Two of these carry each bumper of a pool robot, 368 mm apart, and one of the pair can be set up to 20 mm further out so that the bumper stands askew. Taking the inner of two M6 fixing screws and the face they clamp to as datum, the second screw is 22 mm outward, and the bumper's slide stands on an M8 screw 112.5 mm outward, on a seat 20 mm up, with that screw put in from below. The hood's rim is 8 mm above the clamping face, as far out as 52.5 mm, and the strip must pass under it. A wall knock pushes inward with 1 kN at 39 mm above the clamping face, the middle of the bumper's buffer, the parts work in chlorinated water, and 600 are made each year.

Seat and clamping face are parallel but 20 mm apart in height, so a strip with a joggle does it: laser-cut, then two 20° bends. 5052 suits both the brake and the water. The inside radius is 12 mm, one and a half times the thickness.

Thickness comes from the knock. It acts 35 mm above the strip's middle, which makes 35 N·m. Set outward, the strip is weakest across its slot, where 28 of its 36 mm width remain. At 8 mm thick that gives 117 MPa; 6 mm would reach about 215 MPa, past yield. More than 8 mm won't go under the hood: its rim already lies on the strip, with no gap. The first bend starts 57.7 mm out, 5.2 mm past the rim.

The slot is 8 mm wide and 48.6 mm long. With the bumper square, its outer end stands 0.3 mm from the outer screw, so a knock ends on metal and not on friction. Pulled out by 20 mm, its inner end meets the other screw; there only the clamping holds. A 9 mm hole takes the M8 screw.

The part in build123d (millimetres):

```python
"""Bumper bracket. y runs outward from the robot's middle, z up from the floor: the inner fixing screw is at y = 252.5, the clamping face at z = 119."""

import math
from collections import namedtuple
from build123d import *

BELT_PITCH, WHEEL_TEETH, TRACK_LENGTH = 10, 50, 1350  # T10 belt
AXLE_Y = (TRACK_LENGTH - WHEEL_TEETH * BELT_PITCH) / 4
AXLE_Z = 82
UP, DOWN = (0, 0, 1), (0, 0, -1)
CLEAR = {3: 3.4, 4: 4.5, 5: 5.5, 6: 6.6, 8: 9.0}
Holes = namedtuple("Holes", "kind d depth points way blind pitch sink", defaults=(DOWN, False, 0, 0))


def clearance(d, depth, points, way=DOWN):
    return Holes("drill", CLEAR[d], depth, points, way)


def core_drill(h):
    return round(h.d - h.pitch + 0.001, 1) if h.kind == "tap" else h.d


def drilled_depth(h):
    return h.depth + 3 * h.pitch * h.blind


def outline(points):
    """A face through (u, v) corners; a third number chamfers the corner or, if negative, rounds it."""
    if sum(p[0] * q[1] - q[0] * p[1] for p, q in zip(points, points[1:] + points[:1])) < 0:
        points = points[::-1]
    with BuildSketch() as sketch:
        Polygon(*[p[:2] for p in points], align=None)
        for u, v, edge in (p for p in points if len(p) == 3):
            corner = sketch.vertices().sort_by_distance((u, v, 0))[0]
            chamfer(corner, edge) if edge > 0 else fillet(corner, -edge)
    return sketch.sketch


def half_section(profile):
    """The section of a round piece, from corners given as (diameter, z)."""
    return Plane.XZ * outline([(d / 2, *rest) for d, *rest in profile])


def turned(profile):
    with BuildPart() as piece:
        revolve(half_section(profile), Axis.Z)
    return piece.part


def cutters(*tables):
    """The room that drills, taps and countersinks leave."""
    rooms = []
    for h in tables:
        core, deep = core_drill(h), drilled_depth(h)
        mouth = [(0, -0.01), (h.sink, -0.01), (h.sink, 0), (h.d, (h.sink - h.d) / 2)] if h.sink else [(0, -0.01), (h.d, -0.01)]
        if not h.blind:
            end = [(h.d, h.depth + 0.01), (0, h.depth + 0.01)]
        else:
            end = [(h.d, h.depth), (core, h.depth)] * (h.kind == "tap") + [(core, deep), (0, deep + 0.18 * core)]
        room = turned(mouth + end)
        rooms += [Plane(p, z_dir=h.way).location * room for p in h.points]
    return rooms


def rounded(centre, length, width, radius=None, angle=0):
    """A rectangle with round corners; without a radius, a slot or circle."""
    with BuildSketch() as sketch:
        with Locations(centre):
            if radius:
                RectangleRounded(length, width, radius, rotation=angle)
            elif length > width:
                SlotOverall(length, width, rotation=angle)
            else:
                Circle(width / 2)
    return sketch.sketch


def bent_strip(points, thickness, radius):
    """The section of a sheet whose middle line runs through points, bent with that inside radius."""
    with BuildLine() as middle:
        FilletPolyline(*points, radius=radius + thickness / 2)
    sides = [middle.wire().offset_2d(thickness / 2, side=side, closed=False) for side in (Side.LEFT, Side.RIGHT)]
    ends = [sorted((side.position_at(0), side.position_at(1)), key=lambda p: (p - Vector(points[0])).length) for side in sides]
    face = Face(Wire([*sides[0].edges(), *sides[1].edges(), *(Edge.make_line(a, b) for a, b in zip(*ends))]))
    return face if face.normal_at().Z > 0 else -face


BLOCK_TOP = 37
BRACKET_SCREWS = (40, 62)
RAIL_HEIGHTS = (140, 170)
POST_Y = 365
SKEW = 20
BRACKET_WIDE, BRACKET_THICK, BRACKET_BEND, BRACKET_KNEE, BRACKET_SLOPE, BRACKET_END = 36, 8, 12, 313, 20, 380
BRACKET_Z = AXLE_Z + BLOCK_TOP
TAB_TOP = RAIL_HEIGHTS[0] - 1
BRACKET_RISE = TAB_TOP - BRACKET_Z - BRACKET_THICK
BRACKET_LINE = [(AXLE_Y + BRACKET_SCREWS[0] - SKEW - 12, 0), (BRACKET_KNEE, 0), (BRACKET_KNEE + BRACKET_RISE / math.tan(math.radians(BRACKET_SLOPE)), BRACKET_RISE), (BRACKET_END, BRACKET_RISE)]
BRACKET_HOLES = [clearance(8, BRACKET_THICK, [(0, POST_Y, TAB_TOP)])]


def bracket_slot():
    inner, outer = AXLE_Y + BRACKET_SCREWS[0] - SKEW - 3.3, AXLE_Y + BRACKET_SCREWS[1] + 3.3
    return rounded((0, (inner + outer) / 2), outer - inner, BRACKET_THICK, angle=90)


with BuildPart() as bracket:
    extrude(Plane.YZ * Pos(0, BRACKET_Z + BRACKET_THICK / 2) * bent_strip(BRACKET_LINE, BRACKET_THICK, BRACKET_BEND), BRACKET_WIDE / 2, both=True)
    extrude(Pos(0, 0, BRACKET_Z) * bracket_slot(), BRACKET_THICK, dir=UP, mode=Mode.SUBTRACT)
    add(cutters(*BRACKET_HOLES), mode=Mode.SUBTRACT)

result = bracket.part
```
